This plate closes the frame of a 1200 x 680 mm mobile robot. The arm's pedestal, the load deck and the body shells all mount on it. Its edge shows as a dark line round the body, up to 15 mm high.

Datum: vehicle centre, top of the frame; x across, y to the rear. Frame tubes, 40 wide, run along x = ±270 and across at y = ±160 and ±520. The welded frame has M6 threads at x = ±270, y = -420, -80 and 100.

On top:
- pedestal, M10 through plate and tubes at (±70, 160) and (±70, 520)
- deck bearers, M5 at x = 0 and ±250, y = -537.5 and -177.5
- arm controller, M4 at x = -296 and -180, y = 188 and 532

Below: shells, M6 at (±317, ±222) and (±180, ±577).

The arm tilts the pedestal with up to 433 N m; the deck carries 500 N. Cables must pass. Keep it under 20 kg. 100 a year.

Nearly everything screws into this plate, so it should hold threads without inserts. I choose 12 mm 6061, laser-cut, drilled in a jig, tapped and anodised black, which also gives the dark edge. An M6 thread gets two diameters of depth. The same plate in steel would weigh 46 kg.

The outline is 676 x 1196 mm, so the edge stands 2 mm behind the body. Three windows, 480 x 290, 480 x 260 and 200 x 270 mm, let cables through and take out 10 kg, which brings the plate to 16 kg. They lie between the frame tubes, so the plate bears on the tubes' full width.

The pedestal's four 11 mm holes lie on the centre lines of two cross tubes. Tilting sideways pulls on them with 433 / 0.14 / 2 = 1.5 kN each, and the tubes take that pull. The holes for the frame's M6 screws are 8 mm wide, because a welded frame doesn't hold its pitch exactly.

CAD program (FreeCAD, mm):

```python
"""Top plate."""

import FreeCAD as App
import Part
from FreeCAD import Vector

CLEARANCE = {3: 3.4, 4: 4.5, 5: 5.5, 6: 6.6, 8: 9, 10: 11}
HALF_W, HALF_L, CORNER_R = 340, 600, 20
STRIPE_Z = 494
UPPER_Z = 506
DOOR_Y = 200
RIM_SCREW_INSET = 23
STRIPE_INSET = 2
HANGER_X = 180
SIDE_X = 270
MID_Y = 160
END_Y = 520
SHELF_Y = 340
BEARER_T, BEARER_FLANGE = 2.5, 30
ARM_Y = 360


def corners_of(width, length):
    return [Vector(a * width / 2, b * length / 2, 0) for a in (-1, 1) for b in (-1, 1)]


def rounded_block(y, width, length, radius):
    """A block as thick as the plate, centred on (0, y), with rounded upright edges."""
    thick = UPPER_Z - STRIPE_Z
    block = Part.makeBox(width, length, thick, Vector(-width / 2, y - length / 2, STRIPE_Z))
    middle = STRIPE_Z + thick / 2
    upright = [e for e in block.Edges if abs(e.CenterOfMass.z - middle) < 0.001]
    return block.makeFillet(radius, upright)


def drills(spots, d):
    return [Part.makeCylinder(d / 2, UPPER_Z - STRIPE_Z, Vector(spot.x, spot.y, STRIPE_Z)) for spot in spots]


TOP_PLATE_SCREWS = (-420, -80, 100)  # the pedestal's bolts hold its rear
PEDESTAL_SPOTS = [Vector(x, y, 0) for x in (-70, 70) for y in (MID_Y, END_Y)]
BEARER_Y = (-END_Y, -MID_Y)
BEARER_SCREWS = (-250, 0, 250)
RIM_SPOTS = [Vector(side * (HALF_W - RIM_SCREW_INSET), -DOOR_Y - 22, 0) for side in (-1, 1)]  # the shells' screws near the sides, from below
HANGER_SPOTS = [Vector(side * HANGER_X, RIM_SCREW_INSET - HALF_L, 0) for side in (-1, 1)]
WELD_PLAY = 2  # over the screw's size, in holes that meet a weldment
# the arm controller's place and size
CONTROLLER_FRAME = App.Placement(Vector(-238, ARM_Y, UPPER_Z), App.Rotation(Vector(0, 0, 1), 90))
CONTROLLER = (330, 140, 200)


def both(spots):
    """The spots, and the same again after half a turn about the carrier's middle."""
    return spots + [Vector(-spot.x, -spot.y, spot.z) for spot in spots]


def unit_spots(size):
    """The ears of a boxed unit: four screws, or two on a small one."""
    if size[1] > 80:
        return corners_of(size[0] + 14, size[1] - 24)
    return [Vector(side * (size[0] / 2 + 7), 0, 0) for side in (-1, 1)]


TOP_PLATE_SPOTS = [Vector(side * SIDE_X, y, 0) for side in (-1, 1) for y in TOP_PLATE_SCREWS]
BEARER_FEET = [Vector(x, y - BEARER_FLANGE / 2 - BEARER_T, 0) for y in BEARER_Y for x in BEARER_SCREWS]


def make_top_plate():
    """Its dark edge is the stripe round the body. Heights count from the floor: the top of the frame is at z = 494."""
    plate = rounded_block(0, 2 * (HALF_W - STRIPE_INSET), 2 * (HALF_L - STRIPE_INSET), CORNER_R - STRIPE_INSET)
    cuts = []
    for y, width, length in ((-SHELF_Y - 10, 480, 290), (0, 480, 260), (ARM_Y - 20, 200, 270)):
        cuts.append(rounded_block(y, width, length, 30))
    cuts += drills(TOP_PLATE_SPOTS, 6 + WELD_PLAY)
    cuts += drills(both(RIM_SPOTS + HANGER_SPOTS), 6)
    cuts += drills(PEDESTAL_SPOTS, CLEARANCE[10])
    cuts += drills(BEARER_FEET, 5)
    cuts += drills([CONTROLLER_FRAME.multVec(spot) for spot in unit_spots(CONTROLLER)], 4)
    return plate.cut(cuts)


result = make_top_plate()
Part.show(result)
```
